A plaza robot shows that it is awake by a glowing line at each lower corner of its dark visor. This is the line on its left.

- Places are given on the body's skin, as the turn from the nose and the height above the floor.
- The part lies on the hood, whose outer face is 5 mm outside that skin and curves both ways.
- One 10 mm lamp shines out through the hood at 21° and 567 mm. The line starts there.
- The visor's edge runs through 0° / 607, 28° / 606, 46° / 615 and 56° / 644 mm. The line goes round this corner without covering it, and ends at about 70° / 690 mm.
- Sun, rain and wiping; no sharp edges.
- 60 a year.

The line has to follow a double-curved hood, bend round a corner and carry light, and only 60 are needed a year. Printing it in turquoise resin gives that shape without a mould. Bare, such resin yellows and grows brittle in the sun, so its outside gets a clear lacquer that blocks ultraviolet light.

The section has a flat base, which bonds to the hood with a 0.1 mm glue gap. Its sides are 2.5 mm high and an arched top brings it to 5 mm. A plain arc would meet the sides of the lower run in an edge of 129°, and ends cut off square would have upper edges of 90°, which a cloth would find. So the top is half an ellipse, which runs into the sides without an edge and is nowhere rounded to less than about 0.9 mm. Both ends are rounded to the line's width and arched in the same way. Where they run into the line, they leave only edges of 155° or flatter.

It is 13 mm wide over the lamp, enough to cover the 10 mm lamp hole, and 14 mm along the lower run. It then narrows to 6 mm at 71° and 690 mm. With one lamp at the wide end, the far end would be all but dark. The lamp would shine square into the flat base, and in clear resin its light runs at most 42° from square, too steeply to be held inside, so nearly all of it would leave within 5 × tan 42° = 4.5 mm of the lamp hole. The line is about 390 mm long. More lamps can't be set through the hood, as from 33° on the flank panel lies only 2 mm behind it. So a groove along the base, 3.2 mm wide and 1 mm deep, holds a flexible circuit that is cut to the line's curve and has flat LEDs 4 mm apart. The groove starts over the lamp hole and stops about 3 mm before the far tip, so that both ends stay closed against rain. At least 1.4 mm of the base is left to bond on each side of it. The resin is milky, so that the 4 mm of it over the LEDs blur them. How even the glow then is, is to be tested.

The circuit's leads go through the lamp hole, in the lamp's place. The lamp's designer is asked to leave the lamp out and to feed the circuit instead: about 95 LEDs, in 16 rows of up to six on 24 V, take 16 × 5 mA = 80 mA, where the lamp takes 20 mA.

The model, in CadQuery:

```python
"""Left light guide, of milky turquoise resin, with a clear lacquer outside that blocks ultraviolet light."""

import math
import cadquery as cq

SKIN = [
    (0, -120, 1090, 292, 500, 2.3, 4.5),
    (160, -72, 1090, 294, 465, 2.6, 4.5),
    (215, -38, 1090, 294, 452, 2.8, 4.5),
    (270, 6, 1088, 292, 448, 3.0, 4.5),
    (400, 114, 1076, 272, 485, 3.1, 4.2),
    (560, 285, 1030, 248, 580, 3.1, 3.4),
    (670, 418, 952, 229, 640, 2.7, 2.9),
    (790, 590, 822, 166, 700, 2.1, 2.4),
]
SHOULDER = [(-150, 180), (100, 375), (350, 535), (600, 612), (800, 575), (1150, 435)]  # y and height of the line under which the flanks swell
SHOULDER_OUT, SHOULDER_BLEND = 60, 130
WALL, BOND, LAP = 3, 0.1, 2  # formed panels, their adhesive, and the gap where one laps over another
ON_HOOD = LAP + WALL + BOND
STROKE = [(19, 567, 13), (29, 567, 14), (38, 568, 14), (47, 576, 14), (53, 597, 13), (58, 625, 11), (64, 657, 9), (71, 690, 6)]  # turn, height, width
STROKE_T, GROOVE_W, GROOVE_DEEP = 5, 3.2, 1  # the groove in the base holds the LEDs' circuit
ENDS, END_PLAY = (0.16, 6.94), 0.2  # where on the line, counted in rows of STROKE, its round ends have their centres; they are cut a little wider than the line


def between(rows, at):
    """A row on the smooth curves through the rows of a table."""
    k = min(max(sum(r[0] <= at for r in rows), 1), len(rows) - 1)
    before, a, b, after = rows[max(k - 2, 0)], rows[k - 1], rows[k], rows[min(k + 1, len(rows) - 1)]
    step = b[0] - a[0]
    t = (at - a[0]) / step
    return [
        (1 + 2 * t) * (1 - t) ** 2 * a[i] + t * t * (3 - 2 * t) * b[i]
        + step * t * (1 - t) * ((1 - t) * (b[i] - before[i]) / (b[0] - before[0]) - t * (after[i] - a[i]) / (after[0] - a[0]))
        for i in range(1, len(a))
    ]


def skin_point(turn, z):
    """The skin at height z, so many degrees round from the nose."""
    nose, tail, half, widest, front, rear = between(SKIN, z)
    c, s = math.cos(math.radians(turn)), math.sin(math.radians(turn))
    full, reach = (front, widest - nose) if c > 0 else (rear, tail - widest)
    r = (abs(c) ** full + abs(s) ** full) ** (-1 / full)
    y = widest - reach * r * c
    under = min(max((between(SHOULDER, y)[0] - z) / SHOULDER_BLEND, 0), 1)
    return cq.Vector((half + SHOULDER_OUT * under * under * (3 - 2 * under)) * r * s, y, z)


def skin_normal(turn, z):
    return (skin_point(turn + 1, z) - skin_point(turn - 1, z)).cross(skin_point(turn, z + 5) - skin_point(turn, z - 5)).normalized()


rows = [(k, *row) for k, row in enumerate(STROKE)]
spot = lambda k: skin_point(*between(rows, k)[:2]) + skin_normal(*between(rows, k)[:2]) * ON_HOOD
stations = sorted([*[j / 2 for j in range(2 * len(rows) - 1)], *ENDS, ENDS[0] / 2, (ENDS[1] + len(rows) - 1) / 2])  # closer at the ends, where a loft strays


def across(k):
    """The plane square to the line, with y pointing out of the hood."""
    along = spot(k + 0.1) - spot(k - 0.1)
    return cq.Plane(spot(k), skin_normal(*between(rows, k)[:2]).cross(along), along)


def quarter(half, low, high):
    """The control points of a quarter of an ellipse, from its side up to its middle."""
    pull = 0.5523  # brings a Bezier curve within 0.03% of the ellipse
    return [(half, low), (half, low + pull * (high - low)), (pull * half, high), (0, high)]


def section(k):
    """The outline of the guide, flat below and domed on top."""
    width = between(rows, k)[2]
    outline = (
        cq.Workplane(across(k))
        .moveTo(-width / 2, STROKE_T / 2)
        .lineTo(-width / 2, 0)
        .lineTo(width / 2, 0)
        .lineTo(width / 2, STROKE_T / 2)
        .bezier(quarter(width / 2, STROKE_T / 2, STROKE_T))  # runs into the sides without an edge
        .bezier(quarter(-width / 2, STROKE_T / 2, STROKE_T)[::-1])
        .close()
        .val()
    )
    return cq.Face.makeFromWires(outline).clean().outerWire()  # the dome becomes a single curve


groove = cq.Workplane(
    obj=cq.Solid.makeLoft([cq.Workplane(across(k)).rect(GROOVE_W, 2 * GROOVE_DEEP).val() for k in stations])
)
for k, way in zip(ENDS, (1, -1)):  # stops short of both tips
    groove = groove.intersect(cq.Workplane(across(k)).rect(2000, 2000).extrude(1000 * way), clean=False)

guide = cq.Workplane(obj=cq.Solid.makeLoft([section(k) for k in stations]))  # the smooth faces are left unmerged
for k, way in zip(ENDS, (1, -1)):  # rounds both ends, in plan and on top
    reach = between(rows, k)[2] / 2 + END_PLAY
    end = (
        cq.Workplane(across(k))
        .bezier(quarter(reach, STROKE_T / 2 + END_PLAY, STROKE_T + END_PLAY))
        .lineTo(0, 2 * STROKE_T)
        .lineTo(2 * reach, 2 * STROKE_T)
        .lineTo(2 * reach, -STROKE_T)
        .lineTo(reach, -STROKE_T)
        .lineTo(reach, STROKE_T / 2 + END_PLAY)
        .close()
        .revolve(180, (0, 0, 0), (0, way, 0), clean=False)
    )
    guide = guide.cut(end, clean=False)

result = guide.cut(groove, clean=False)
```
